This is the stiff core of a prosthetic foot, with soft foam moulded round it. Positions are from the ankle hinge.

- Ankle: a half-round belly of 12.5 mm radius lies across the keel, its axis 4.5 mm below the hinge. Two vertical M8 bolts, 12 mm each side of the middle, clamp it with 12 kN from below, over a steel load plate 26 mm long and 43 mm across.
- Front stop pad: its bed starts 12.7 mm ahead and 8.5 mm below, and falls forwards at 15 degrees.
- Heel bumper: bears on the keel 32 mm behind and 25.5 mm below, through a glued polyurethane liner 1 mm thick, in a foam-lined pocket 25.4 mm across.
- Toe belt: glued underneath, 50 mm below, from 66 mm ahead.
- Foam outside: heel 60 mm wide, ending 70 mm behind; sole 58 mm below at the heel. The ball is 100 mm ahead.
- Ultimate load: 4,480 N up under the tip, 91 mm ahead and 50 mm below, leaning 20 degrees back. The pad then presses down with 11.3 kN, 27 mm ahead.
- Damp use. 3,000 a year.

The keel is a short, deep beam, so a light material can fill the depth. I rout it from beech plywood with the plies upright along the foot. The crossed grain carries the shear between bolts and pad, the bolts clamp end grain, and damp hardly changes the depth.

It is 54 mm wide, three sheets of 18, and narrows by 6 degrees a side behind the hinge to stay inside the heel. Under the seat it is 27 mm deep. The shear there is 11.3 − 4.2 = 7.1 kN, or about 7 MPa just ahead of the 8.5 mm bolt holes, where such plywood bears 10. Bending is estimated at up to 45 MPa against 55; both need a test.

The tip ends at the ball, 97 mm ahead and 16 mm deep. The underside sweeps down to the belt without a notch, and rises behind the bolts to leave foam for the heel. The bumper's pocket is 32 mm across, which leaves room for its foam lining. Its wooden floor is free of foam, and the glued liner keeps water out of it.

The part in OpenSCAD (millimetres):

```openscad
/*
Keel. The keel of beech plywood, which lies bare in the seat. Its plies stand upright along the foot: the crossed grain
carries the shear between bolts and stop pad, the bolts clamp end grain, and damp hardly changes its depth.
The standard's ultimate load on the forefoot gives about 7 MPa of shear and up to 45 of bending, where such plywood bears 10 and 55 or more.
*/

$fn = 96;

HEEL_Z = -58;
SEAT_R = 12.5;  // the half-round seat for the ankle's belly, and its axis
SEAT_Z = -4.5;
FLOOR_SLOPE = 15;
BUMPER_X = -32;
POCKET_Z = -24.5;
LINER_T = 1;
PAD_X = 12.7;
KEEL_W = 54;  // upright beech plies: three sheets of 18
KEEL_TAIL = -52;  // behind the hinge it narrows with the heel
KEEL_TAIL_R = 20;
KEEL_TAPER = 6;
KEEL_TIP = 97;  // it ends at the ball, two thirds along the foot
KEEL_TIP_R = 20;
KEEL_TIP_Z = -34;  // its top and its underside there
KEEL_TOE_Z = -50;
KEEL_UNDER = -44;  // the flat for the load plate, 27 under the seat, and its half length
KEEL_FLAT = 18;
KEEL_TAIL_Z = -37;  // behind the flat the underside rises over the heel's cushion
KEEL_SWEEP = 40;  // the underside sweeps down to the belt without a notch, and ahead of the stop pad the top falls with the instep
KEEL_INSTEP_X = 46;
KEEL_LEDGE_X = -15.5;  // its top behind the seat, and under the pad's rear edge; both fall away at FLOOR_SLOPE
KEEL_LEDGE_Z = -12;
KEEL_PAD_Z = -8.5;
KEEL_POCKET_D = 32;  // its floor carries the bumper, with no foam between
KEEL_POCKET_Z = POCKET_Z - LINER_T;
BELT_FROM = 66;
BOLT_Y = 12;
BOLT_HOLE = 8.5;
eps = 0.1;

// The height of the keel ahead of the seat.
function keel_top(x) = KEEL_PAD_Z - (x - PAD_X) * tan(FLOOR_SLOPE);

function xy(corner) = [corner[0], corner[1]];
function unit(v) = v / norm(v);

// The arc of radius r that rounds corner c between its neighbours a and b.
function corner_arc(a, c, b, r) =
    let (
        u = unit(a - c),
        v = unit(b - c),
        half = acos(u * v) / 2,
        centre = c + unit(u + v) * r / sin(half),
        start = c + u * r / tan(half) - centre,
        from = atan2(start[1], start[0]),
        turn = sign(cross(c - a, b - c)) * (180 - 2 * half),
        steps = ceil(abs(turn) * $fn / 360)
    )
    [for (i = [0:steps]) centre + r * [cos(from + turn * i / steps), sin(from + turn * i / steps)]];

// A closed outline through [x, y, radius] corners.
module rounded_outline(corners) {
    n = len(corners);
    polygon([
        for (i = [0:n - 1])
            let (c = corners[i])
            each c[2] == 0
                ? [xy(c)]
                : corner_arc(xy(corners[(i + n - 1) % n]), xy(c), xy(corners[(i + 1) % n]), c[2])
    ]);
}

// The keel seen from the side, with the ankle's seat.
module keel_side() {
    difference() {
        rounded_outline([
            [KEEL_TAIL, KEEL_TAIL_Z, 0],
            [-KEEL_FLAT, KEEL_UNDER, KEEL_SWEEP],
            [KEEL_FLAT, KEEL_UNDER, KEEL_SWEEP],
            [BELT_FROM - 2, KEEL_TOE_Z, 0],
            [KEEL_TIP, KEEL_TOE_Z, 0],
            [KEEL_TIP, KEEL_TIP_Z, 4],
            [KEEL_INSTEP_X, keel_top(KEEL_INSTEP_X), KEEL_SWEEP],
            [0, keel_top(0), 0],
            [0, KEEL_LEDGE_Z, 0],
            [KEEL_LEDGE_X, KEEL_LEDGE_Z, 0],
            [KEEL_TAIL, KEEL_LEDGE_Z + (KEEL_TAIL - KEEL_LEDGE_X) * tan(FLOOR_SLOPE), 0]
        ]);
        translate([0, SEAT_Z])
            circle(r = SEAT_R);
    }
}

module keel_plan() {
    half = KEEL_W / 2;
    tail = half + KEEL_TAIL * tan(KEEL_TAPER);
    rounded_outline([
        [KEEL_TAIL, -tail, KEEL_TAIL_R],
        [0, -half, 0],
        [KEEL_TIP, -half, KEEL_TIP_R],
        [KEEL_TIP, half, KEEL_TIP_R],
        [0, half, 0],
        [KEEL_TAIL, tail, KEEL_TAIL_R]
    ]);
}

// The keel without its bolt holes.
module keel_blank() {
    difference() {
        intersection() {
            rotate([90, 0, 0])
                linear_extrude(height = 2 * KEEL_W, center = true)
                    keel_side();
            translate([0, 0, HEEL_Z])
                linear_extrude(height = -HEEL_Z)
                    keel_plan();
        }
        translate([BUMPER_X, 0, KEEL_POCKET_Z])
            cylinder(d = KEEL_POCKET_D, h = -KEEL_POCKET_Z);
    }
}

difference() {
    keel_blank();
    for (y = [BOLT_Y, -BOLT_Y])
        translate([0, y, HEEL_Z])
            cylinder(d = BOLT_HOLE, h = -HEEL_Z + eps);
}
```
